- Links the piston rod of a prosthetic knee's damper to a cross pin in the knee head.
- Datum: the pin's axis. The pin is 10 mm and turns in a pressed-in bush, 12 mm outside and 12 mm long.
- The rod comes in square to the pin. Its 10 mm shoulder stands 21 mm from the datum, and a male M8 x 1 thread, 9 mm long, reaches on towards the pin.
- Room: a fork slot 12.4 mm wide, whose floor lies 9.5 mm from the datum. The part swings in it as the knee bends through 135 degrees.
- Load: up to 9.8 kN of push along the rod, when the damper's relief valve opens.
- Near oil and damp.
- 2,000 a year.

The slot sets the envelope: the eye is 12 mm thick, which leaves 0.2 mm each side, and its head has a 9 mm radius, 0.5 mm clear of the floor as it swings.

The 12 mm bore is reamed for the bush, which fills the full thickness. At 9.8 kN the pin presses the bush with 9,800 / (10 × 12) = 82 MPa. Three millimetres of steel remain round the bore. The head narrows on curves to a neck 11.2 mm wide, enough round an M8 thread.

The threaded hole is 12.4 mm deep, so the 9 mm thread never bottoms and the rod seats on its shoulder. It stops 2.6 mm short of the bush's bore.

Stainless 303 machines well and resists rust. The shape is a flat outline with two crossing holes, so it is milled from flat bar in three set-ups.

The part in CadQuery (millimetres):

```python
"""Rod eye."""

import cadquery as cq

LEAD_IN = 0.4  # chamfer of the reamed and fine-bored seats
FINE = 1
EYE_W = 12
EYE_BORE = 12
ROD_THREAD = 8
ROD_THREAD_L = 10.6
ROD_BORE_L = 12.4
ROD_EYE_R = 9
ROD_EYE_L = 21
ROD_NECK = 5.6
ROD_EYE = [(ROD_EYE_R, ROD_EYE_R, 8.8), (-3, ROD_EYE_R, 9), (-10, ROD_NECK, 6), (-ROD_EYE_L, ROD_NECK, 0.5)]

upper = [(x, y) for x, y, _ in ROD_EYE]
lower = [(x, -y) for x, y in reversed(upper)]

eye = cq.Workplane("XY").polyline(upper + lower).close().extrude(EYE_W / 2, both=True)
for x, _, radius in ROD_EYE:
    eye = eye.edges("|Z").filter(lambda e: abs(e.Center().x - x) < 1e-4).fillet(radius)

# reamed eye, with its lead-in on the top face
eye = (
    eye.copyWorkplane(cq.Workplane("XY", origin=(0, 0, EYE_W / 2)))
    .cskHole(EYE_BORE, EYE_BORE + 2 * LEAD_IN, 90)
)

# flat-bottomed core and thread for the rod
eye = (
    eye.copyWorkplane(cq.Workplane("YZ", origin=(-ROD_EYE_L, 0, 0)))
    .circle((ROD_THREAD - FINE) / 2)
    .cutBlind(ROD_BORE_L)
    .copyWorkplane(cq.Workplane("YZ", origin=(-ROD_EYE_L, 0, 0)))
    .circle(ROD_THREAD / 2)
    .cutBlind(ROD_THREAD_L)
)

result = eye
```
